- Carries the moving end of a cable chain on the lift carriage of a wafer robot; 380 mm of travel at up to 500 mm/s.
- Datum: the corner where the carriage's seat plane meets the chain end's plane, at right angles. Heights are from the chain end's screws; mm.
- Carriage: two M4 threads, 14.7 behind the chain end's plane, on the side away from the chain, at heights −24 and −8. The seat spans −35 to +13.
- Chain end: two countersunk M4 screws, 22 and 33 from the seat plane. It covers 9 to 46 from that plane, and its tongue reaches down to −31.
- A cable tie passes through the tongue at height −25, through holes 22.5 and 32.5 from the seat plane.
- The robot's shell passes 53 from the seat plane.
- Load: part of a 105 g chain and its cables.
- Clean, dry air. Yearly need: 300.

Two flat faces at a right angle and a load of a few newtons: a piece of standard angle does this. I saw 46 mm from 50 × 25 × 5 mm angle in 6061-T6 and drill it, with no bending or milling of faces.

- **Long leg:** 50 mm. It backs the chain end's full width, which reaches 46 mm, and stops about 3 mm short of the shell. The next larger leg would touch.
- **Short leg:** 25 mm, with two 4.5 mm clearance holes for the carriage's screws. They stand one above the other, so the chain's sideways pull can't turn the bracket about a single screw.
- **Wall:** 5 mm, threaded M4 for the chain end. That is seven turns, and no nuts are needed behind the leg.
- **Length:** it runs down past the tongue, and two 4.5 mm holes continue the tongue's own, so the tie clamps the cables to metal and not just to plastic.

The part in CadQuery (millimetres):

```python
"""Chain bracket. A length of angle about its heel: the long leg lies along x and carries the chain, the short one is screwed to the carriage.

z = 0 is its lower end, 34 below the chain end's screws. The constants are places in the robot, whose y runs along this part's x and whose x runs against its y.
"""

import cadquery as cq

POST_X = 58
CHAIN_Y = 86
CHAIN_R = 38
CHAIN_H = 19
CHAIN_HOLES = 11
CHAIN_MOVING_Z = 136
CHAIN_TIE = 25
CHAIN_TIE_PITCH = 10
CHAIN_END_T = 3
CHAIN_END_PLAY = 0.3
CHAIN_ANGLE, CHAIN_BRACKET_Z, CHAIN_SEAT_Y = (25, 50, 5), (102, 148), 58.5  # legs and wall of the bracket; its ends; its seat on the carriage
CHAIN_BRACKET_SCREWS = [(-55, 112), (-55, 128)]  # x and height in the robot
METRIC = {2: (2.4, 0.4, 3.8, 1.5), 2.5: (2.9, 0.45, 4.5, 2), 3: (3.4, 0.5, 5.5, 2.5), 4: (4.5, 0.7, 7, 3), 5: (5.5, 0.8, 8.5, 4), 6: (6.6, 1, 10, 5), 8: (9, 1.25, 13, 6)}

CHAIN_SCREWS_Y = (CHAIN_Y - CHAIN_HOLES / 2, CHAIN_Y + CHAIN_HOLES / 2)
CHAIN_BRACKET_X = POST_X - 2 * CHAIN_R - CHAIN_H - CHAIN_END_PLAY - CHAIN_END_T

short, long, wall = CHAIN_ANGLE
z0, z1 = CHAIN_BRACKET_Z
carriage_screws = [(CHAIN_BRACKET_X - x, z - z0) for x, z in CHAIN_BRACKET_SCREWS]
chain_screws = [(y - CHAIN_SEAT_Y, CHAIN_MOVING_Z - z0) for y in CHAIN_SCREWS_Y]
tie_holes = [(CHAIN_Y + s * CHAIN_TIE_PITCH / 2 - CHAIN_SEAT_Y, CHAIN_MOVING_Z - CHAIN_TIE - z0) for s in (-1, 1)]

result = (
    cq.Workplane("XY")
    .polyline([(0, 0), (long, 0), (long, wall), (wall, wall), (wall, short), (0, short)])
    .close()
    .extrude(z1 - z0)
    .copyWorkplane(cq.Workplane("YZ"))
    .pushPoints(carriage_screws)
    .circle(METRIC[4][0] / 2)
    .cutBlind(wall)
    .copyWorkplane(cq.Workplane("XZ"))
    .pushPoints(chain_screws)
    .circle(4 / 2)
    .cutBlind(-wall)
    .copyWorkplane(cq.Workplane("XZ"))
    .pushPoints(tie_holes)  # for a cable tie
    .circle(METRIC[4][0] / 2)
    .cutBlind(-wall)
)
```
